Our robot's head needs a front that holds two microphones and lets two fisheye cameras look out. Datum: the nod axis at mid-head; x forward, y left, z up, in mm.

- The head's shell slides on from behind. Its front opening is 87 wide, from z 15.5 to 69.5, and straight from x 19.4 to its front edge at 23. The head's outline lies 4.5 outside it: its lower corners have radius 22; above, side and crown each bend through 30° at radius 42 and meet in a crease. The head's front edge is rounded by 3.5.
- The shell's bottom, from z 11 up, has a neck slot 50 wide that runs out at the front. Close it from x 18 forward.
- An inner frame has its front face at x 5, with 2.5 holes at y ±35, z 35.5 and 53.5.
- Lenses: 14 across, at y ±16.5, z 44.5, tips at x 21.4. Behind x 19.4 they are 18.6 across.
- Microphones: 6 across, 3 long.

The robot falls on its face at times. 60 a year.

The face must look clean and stop the shell from shifting, so it is a plate that fills the opening with 0.2 mm to spare all round. A chin on its lower edge follows the head's outline and closes the neck slot.

In a fall the lenses must not land first. I make the plate 3.6 mm thick and sink a field of 66 by 44 mm into it by 1.6 mm. The lens tips end level with that floor, behind the rim. Each looks through a 19 mm hole, widened to 28 mm by a shallow cone, as a fisheye sees far to the side.

Four posts of 6 mm reach back to the frame at x 5. Screws come through the frame from behind, so none shows. Each microphone is glued into a collar on the back, behind a 2 mm hole.

Plate, posts, collars and chin are one PLA print, made face up, standing on the posts. The support lies under the plate's back, where its marks don't show. At 60 a year that needs no mould.

The model, in CadQuery:

```python
"""Face plate. The recessed face with its two eyes. It is screwed to the frame, and its chin closes the shell's neck slot."""

from math import asin, atan, cos, degrees, radians, sin, sqrt
import cadquery as cq

SLIP = 0.2  # a side, round the plate and the chin; on the diameter, round a microphone
GAP = 0.5  # depth by which posts and collars run into the plate, so that they are one with it
LEAD = 0.4  # lead-in chamfer
PILOT22 = 1.7
HEAD_X, HEAD_W, HEAD_Z, HEAD_R, SHELL_T = (-51, 23), 96, (11, 74), 22, 2
HEAD_EDGE, HEAD_CREASE = (9, 3.5), (42, 30)  # radius of the rear and the front edge; side and crown each bend through this radius and angle to the crease between them
HEAD_MID = sum(HEAD_Z) / 2
FACE_RIM = 4.5  # of the shell, round the face plate
LUG_SLOT = (-20, 25)
CHIN_X = 18
FACE_SIZE, FACE_R, FACE_DEEP = (66, 44), 9, 1.6
EYE_Y, EYE_Z, EYE_RING, LENS_D = 16.5, 44.5, 28, 19
MICS, MIC_D, MIC_L = [(-24, 27), (24, 27)], 6, 3
CAMERA_X = 5
FRAME_SCREWS = [(y, EYE_Z + z) for y in (-35, 35) for z in (-9, 9)]


def level(at):
    return cq.Workplane("YZ", origin=(at, 0, 0))


def polar(radius, angle, centre=(0, 0)):
    return centre[0] + radius * cos(radians(angle)), centre[1] + radius * sin(radians(angle))


def head_slab(start, end, inset):
    """Round below. Above, side and crown bend toward each other and meet in a crease."""
    radius, angle = HEAD_CREASE
    reach = radius * (1 - cos(radians(angle)) + sin(radians(angle)))
    half, foot, top, r = HEAD_W / 2, HEAD_Z[0], HEAD_Z[1], radius - inset
    side, crown, low = (half - radius, top - reach), (half - reach, top - radius), (half - HEAD_R, foot + HEAD_R)
    bend = 45 - degrees(asin((radius - reach) / sqrt(2) / r))
    return (
        level(start)
        .moveTo(0, foot + inset)
        .lineTo(*polar(HEAD_R - inset, -90, low))
        .threePointArc(polar(HEAD_R - inset, -45, low), polar(HEAD_R - inset, 0, low))
        .lineTo(*polar(r, 0, side))
        .threePointArc(polar(r, bend / 2, side), polar(r, bend, side))
        .threePointArc(polar(r, 90 - bend / 2, crown), polar(r, 90, crown))
        .lineTo(0, top - inset)
        .close()
        .extrude(end - start)
        .mirror("XZ", union=True)
    )


front, floor, inside = HEAD_X[1], HEAD_X[1] - FACE_DEEP, HEAD_X[1] - FACE_DEEP - SHELL_T
eyes = [(-EYE_Y, EYE_Z), (EYE_Y, EYE_Z)]

chin = (
    cq.Workplane("XY", origin=(CHIN_X, 0, HEAD_Z[0]))
    .box(front - CHIN_X, 2 * (LUG_SLOT[1] - SLIP), FACE_RIM + 1, centered=(False, True, False))
    .edges(">X and <Z")
    .fillet(HEAD_EDGE[1])
)

recess = (
    level(floor)
    .center(0, HEAD_MID)
    .rect(*FACE_SIZE)
    .extrude(FACE_DEEP)
    .edges("|X")
    .fillet(FACE_R)
)

plate = head_slab(inside, front, FACE_RIM + SLIP).union(chin)

# Posts for the frame screws
plate = (
    plate
    .union(level(CAMERA_X).pushPoints(FRAME_SCREWS).circle(6 / 2).extrude(inside + GAP - CAMERA_X))
    .cut(level(CAMERA_X).pushPoints(FRAME_SCREWS).circle(PILOT22 / 2).extrude(7))
)

# Microphone collars, each a bore with a lead-in at its mouth
mouth = inside - MIC_L
plate = (
    plate
    .union(level(mouth).pushPoints(MICS).circle((MIC_D + 3) / 2).extrude(MIC_L + GAP))
    .cut(level(mouth).pushPoints(MICS).circle((MIC_D + SLIP) / 2).extrude(MIC_L))
    .cut(level(mouth).pushPoints(MICS).circle((MIC_D + SLIP) / 2 + LEAD).extrude(LEAD, taper=45))
    .cut(level(inside).pushPoints(MICS).circle(2 / 2).extrude(front - inside))
)

# Recessed face and eyes; each eye's ring slopes 1 deep to its lens
plate = (
    plate
    .cut(recess)
    .copyWorkplane(level(floor))
    .pushPoints(eyes)
    .cskHole(LENS_D, EYE_RING, 2 * degrees(atan((EYE_RING - LENS_D) / 2)))
)

result = plate
```
